A toy's two motors and gear trains sit on a flat frame between two walls. This part closes one side; the other side uses it too. Datum: output axis, robot's middle plane; z toward the wall, in mm.

- Frame face z 0.75, wall face z 21.
- Output gear: 7.3 journal on the axis, shoulder at z 19.1.
- Gear pin, 2.0, at (8.4, 6.3), to z 20.9. Gears are up to 16.7 across.
- Other motor's tail at (-16.8, 12.6): can ends at z 18.4 to 18.7, then a 10 x 2.3 boss.
- Motor cups reach 29.85 out along lines 37 degrees above each side, 11.35 to either side of them.
- Frame bosses, 4.6, at (-16, -7.5) and (28.5, 18.8); 2.2 screws at (16, -7.5) and (-28.5, 18.8).
- Wall holes, 3.0, at (+-12, 0) and (+-15, 22).
- Wheel bushes, 7.5 across, at (+-30, 0).
- Toe of the beam that carries the battery box: underside 25.5 above the axis, z 15 to 21, at x -19.1 to -12 on one side of the robot and 12 to 19.1 on the other. It bears on this part's top when the box is pushed up.
- Motor leads leave upward at x -3.5.
- Stall torque 0.11 N m. 100,000 a year.

Two motors on lines 37 degrees up ask for a V-shaped shell, which also passes between the wheel bushes. I make it an ABS moulding with 1.5 walls. Its ends lie 31.45 out and its flanks 13 off the motors' lines, just outside the cups. Its top falls with the draft from 25.6 at the frame to 25.35 at z 15, 0.15 under the box beam's toe.

The ceiling carries three bores: 7.5 for the journal, 2.05 for the pin and 10.15 for the motor's tail. The first two start at z 19.3 and leave the gears 0.2 of end play. Three ribs, 0.3 high, crush against the can and take up its scatter. A 1.3 partition keeps the gears away from the other motor's tags and leads.

Two lugs slip over the frame's bosses as dowels, one hole slightly long, and two take screws. Four slit pegs go into the wall; the stall torque puts less than 2 N sideways on each.

The pegs stand along the mould's pull, so ribs behind their beads keep the undercut to 0.1. The prongs can spring in over it only when their slits are empty: with steel still there, each prong would be squeezed at its bead from 1.15 to 1.05, or 9%, and ABS yields at 2 to 3. So the mould's blades that form the slits must draw out before the cavity lifts off the pegs. Even then a prong, 1 thick and 1.65 long up to its bead, bends in by 0.1: as a plain cantilever that strains its root by 1.5 x 1 x 0.1 / 1.65², or 5.5%. The wall under it gives and takes up part of this, but the prongs may stay bent in a little and grip less. The first mouldings must be measured across the beads, and the cavity cut deeper there until they come out at 3.1. Walls have 1 degree of draft.

The part in build123d (millimetres):

```python
"""Housing half. One shape for both sides: its own gear train lies at +x, the tail of the other side's motor at -x."""

import functools
import math
from build123d import *

PITCH = 6
BEAM_H = 8.5
STRIP_T = 2.5
COURSE = BEAM_H + STRIP_T
PEG_L = 2.3
PEG, PEG_SHANK, PEG_SLIT = 3.1, 2.8, 0.8  # the shank's play takes up the scatter of the pitch along a row
BEAD_W, BEAD_LAND, BEAD_BACK = 1.6, 0.3, 0.6  # its width, its length, and from its middle to the tip
PEG_NECK = 2.9  # over a rib behind each bead, on a peg that stands along the mould's pull and springs out of it
LEAD = 0.3
DRAFT = 1
RIB_DRAFT = 0.6
WALL_Y = 4 * PITCH
INSIDE_Y = WALL_Y - PITCH / 2
FINE_MODULE = 0.5
PINION_TEETH = 10
SPUR_TEETH = 32
STAGE = FINE_MODULE * (PINION_TEETH + SPUR_TEETH) / 2
TRAIN_ANGLE = 37
MOTOR_L = 25
MOTOR_TAIL = 10
MOTOR_Z = 6.6
MOTOR_CRUSH = 0.3
STEEL_PIN = 2
GEAR_Z = 8.5
GEAR_STEP = 2.3
END_PLAY = 0.2
OUTPUT_Z = GEAR_Z + 3 * GEAR_STEP
LAST_FACE, OUTPUT_RIM = 3.7, 10.2
THRUST_Z = OUTPUT_Z + LAST_FACE + END_PLAY
JOURNAL = 7.3
FRAME_T = 1.5
SHELL = 1.5
CASE_FLANK, CASE_END, CASE_TOP, CASE_BOTTOM, CASE_ROUND = 13, 31.45, 25.6, 11, 5
CASE_SCREWS = ((16, -7.5), (-28.5, 18.8))  # of one half; the frame's bosses for the other half's screws are its dowels
CASE_DOWELS = [(-x, y) for x, y in CASE_SCREWS]
CASE_LUG = 7
CASE_LUG_T = 2
CASE_BOSS = 4.6
DOWEL_PLAY = 0.1
PARTITION_AT, PARTITION_T = 9.6, 1.3  # between the gears and the other motor's tags and leads
CASE_LEAD = 0.5
CASE_PEGS = ((2 * PITCH, 0), (2.5 * PITCH, 2 * COURSE))
LEAD_X = -3.5
LEAD_NOTCH = 5
SCREW_CLEAR = 2.5


def polar(r, angle):
    return r * math.cos(math.radians(angle)), r * math.sin(math.radians(angle))


def at_z(z, sketch):
    return Pos(0, 0, z) * sketch


def disc(d, *places):
    with BuildSketch() as s:
        with Locations(*(places or [(0, 0)])):
            Circle(d / 2)
    return s.sketch


def oblong(x0, x1, y0, y1, radius=0):
    with BuildSketch() as s:
        with Locations(((x0 + x1) / 2, (y0 + y1) / 2)):
            Rectangle(abs(x1 - x0), abs(y1 - y0))
        if radius:
            fillet(s.vertices(), radius)
    return s.sketch


@functools.cache
def split_peg(length, width, necked):
    """Along z; its prongs spring along x, and it is so wide along y."""
    bead, root = length - BEAD_BACK, length - PEG_L + 0.05
    behind = [(1, 0), (PEG_NECK / 2, 0), (PEG_NECK / 2, bead - BEAD_LAND)] if necked else [(1, bead - 0.8)]
    with BuildPart() as p:
        with BuildSketch(Plane.XZ):
            Polygon(*behind, (PEG / 2, bead - BEAD_LAND / 2), (PEG / 2, bead + BEAD_LAND / 2), (PEG_SHANK / 2, length - 0.15), (1, length - 0.15), align=None)
        revolve(axis=Axis.Z)
        extrude(oblong(-PEG, PEG, -BEAD_W / 2, BEAD_W / 2), amount=length, mode=Mode.INTERSECT)
        with BuildSketch(Plane.XZ):
            Polygon((0, 0), (PEG_SHANK / 2, 0), (PEG_SHANK / 2, length - 0.15), (PEG_SHANK / 2 - LEAD, length), (0, length), align=None)
        revolve(axis=Axis.Z)
        with BuildSketch(Plane.XZ):
            with Locations((0, root + PEG_L)):
                SlotOverall(2 * PEG_L, PEG_SLIT, rotation=90)
        extrude(amount=PEG, both=True, mode=Mode.SUBTRACT)
        extrude(oblong(-PEG, PEG, -width / 2, width / 2), amount=length, mode=Mode.INTERSECT)
    return p.part


def peg(at, way, length=PEG_L, width=PEG, necked=False):
    """Its slit runs along z, the way the mould opens."""
    spring = (1, 0, 0) if way[2] else (-way[1], way[0], 0)
    return Plane(origin=at, x_dir=spring, z_dir=way) * split_peg(length, width, necked)


def drafted(face, z0, z1, draft=RIB_DRAFT):
    """A rib with straight sides on that footprint, narrowing from z0 to z1."""
    rim = face.faces()[0].outer_wire()
    top = rim.offset_2d(-abs(z1 - z0) * math.tan(math.radians(draft)), kind=Kind.INTERSECTION)
    corners = [e.start_point() for e in rim.order_edges()]
    above = [min((Vector(v) for v in top.vertices()), key=lambda v: (v - c).length) for c in corners]
    low, high = [[Vector(c.X, c.Y, z) for c in ring] for ring, z in ((corners, z0), (above, z1))]
    sides = [[low[k - 1], low[k], high[k], high[k - 1]] for k in range(len(low))]
    return Solid(Shell([Face(Wire.make_polygon(points)) for points in (low, high, *sides)])).fix()


SIDE_PIN_AT, MOTOR_AT = polar(STAGE, TRAIN_ANGLE), polar(2 * STAGE, TRAIN_ANGLE)


def both_ways(*places):
    return [(way * x, y) for x, y in places for way in (1, -1)]


def case_section(inset=0.0):
    """The housing's outline: a V that holds the two motors between the wheel axles."""
    c, s = polar(1, TRAIN_ANGLE)
    flank, end, top, bottom = CASE_FLANK - inset, CASE_END - inset, CASE_TOP - inset, CASE_BOTTOM - inset
    right = [((flank - bottom * c) / s, -bottom), (end * c + flank * s, end * s - flank * c), ((end - top * s) / c, top)]
    with BuildSketch() as sketch:
        Polygon(*right, *[(-x, y) for x, y in right[::-1]], align=None)
        fillet(sketch.vertices(), CASE_ROUND - inset)
    return sketch.sketch


def case_lug(x, y, length=8):
    """A screw lug that reaches square to the housing's wall."""
    inward = TRAIN_ANGLE + (180 if y > 0 else 90)
    dx, dy = polar(length / 2, inward)
    with BuildSketch() as s:
        with Locations((x + dx * math.copysign(1, x), y + dy)):
            SlotCenterToCenter(length, CASE_LUG, rotation=inward if x > 0 else 180 - inward)
    return s.sketch


def case_room():
    rim = FRAME_T / 2
    with BuildPart() as p:
        extrude(at_z(rim, case_section(SHELL)), amount=INSIDE_Y - SHELL - rim, taper=DRAFT)
        extrude(at_z(rim, case_section(SHELL - CASE_LEAD)), amount=2 * CASE_LEAD, taper=45)
    return p.part


def bore(d, at, z):
    """A hole up from z, with a lead-in there."""
    with BuildPart() as p:
        extrude(at_z(z, disc(d, at)), amount=INSIDE_Y)
        extrude(at_z(z, disc(d + 2 * CASE_LEAD, at)), amount=1.5 * CASE_LEAD, taper=45)
    return p.part


def lead_notch():
    return drafted(oblong(LEAD_X - 2, LEAD_X + 2, CASE_TOP - 3, CASE_TOP + 1), FRAME_T / 2, FRAME_T / 2 + LEAD_NOTCH, 3)


rim, ceiling = FRAME_T / 2, INSIDE_Y - SHELL
tail, can = (-MOTOR_AT[0], MOTOR_AT[1]), MOTOR_L - MOTOR_Z
wall = oblong(-PARTITION_AT - PARTITION_T / 2, -PARTITION_AT + PARTITION_T / 2, -CASE_END, CASE_END)
(ax, ay), (bx, by) = CASE_DOWELS
with BuildPart() as room:
    add(case_room())
    add(Rot(0, 0, -TRAIN_ANGLE) * drafted(wall, ceiling + 0.1, rim + 2 * CASE_LEAD + 0.2), mode=Mode.SUBTRACT)
with BuildPart() as p:
    extrude(at_z(rim, case_section()), amount=INSIDE_Y - rim, taper=DRAFT)
    fillet(p.edges().group_by(Axis.Z)[-1], 0.8)
    for x, y in both_ways(*CASE_SCREWS):
        extrude(at_z(rim, case_lug(x, y)), amount=CASE_LUG_T, taper=DRAFT)
    extrude(at_z(rim, disc(SCREW_CLEAR, *CASE_SCREWS)), amount=CASE_LUG_T, mode=Mode.SUBTRACT)
    with BuildSketch(Plane.XY.offset(rim)):
        with Locations(CASE_DOWELS[0]):
            Circle((CASE_BOSS + DOWEL_PLAY) / 2)
        with Locations(CASE_DOWELS[1]):
            SlotCenterToCenter(2 * DOWEL_PLAY, CASE_BOSS + DOWEL_PLAY, rotation=math.degrees(math.atan2(by - ay, bx - ax)))
    extrude(amount=CASE_LUG_T, mode=Mode.SUBTRACT)
    add(room.part, mode=Mode.SUBTRACT)
    for d, boss, at, z in ((JOURNAL + 0.2, OUTPUT_RIM + 2.4, (0, 0), THRUST_Z), (STEEL_PIN + 0.05, STEEL_PIN + 2.6, SIDE_PIN_AT, THRUST_Z), (MOTOR_TAIL + 0.15, MOTOR_TAIL + 3.6, tail, can + MOTOR_CRUSH)):
        extrude(at_z(z, disc(boss, at)), amount=ceiling - z)
        add(bore(d, at, z), mode=Mode.SUBTRACT)
    with BuildSketch(Plane.XY.offset(can)):
        with Locations(tail), PolarLocations(MOTOR_TAIL / 2 + 1.2, 3):
            Rectangle(0.9, 0.4)
    extrude(amount=MOTOR_CRUSH)
    add(lead_notch(), mode=Mode.SUBTRACT)
    add([peg((x, y, INSIDE_Y), (0, 0, 1), necked=True) for x, y in both_ways(*CASE_PEGS)])

result = p.part
```
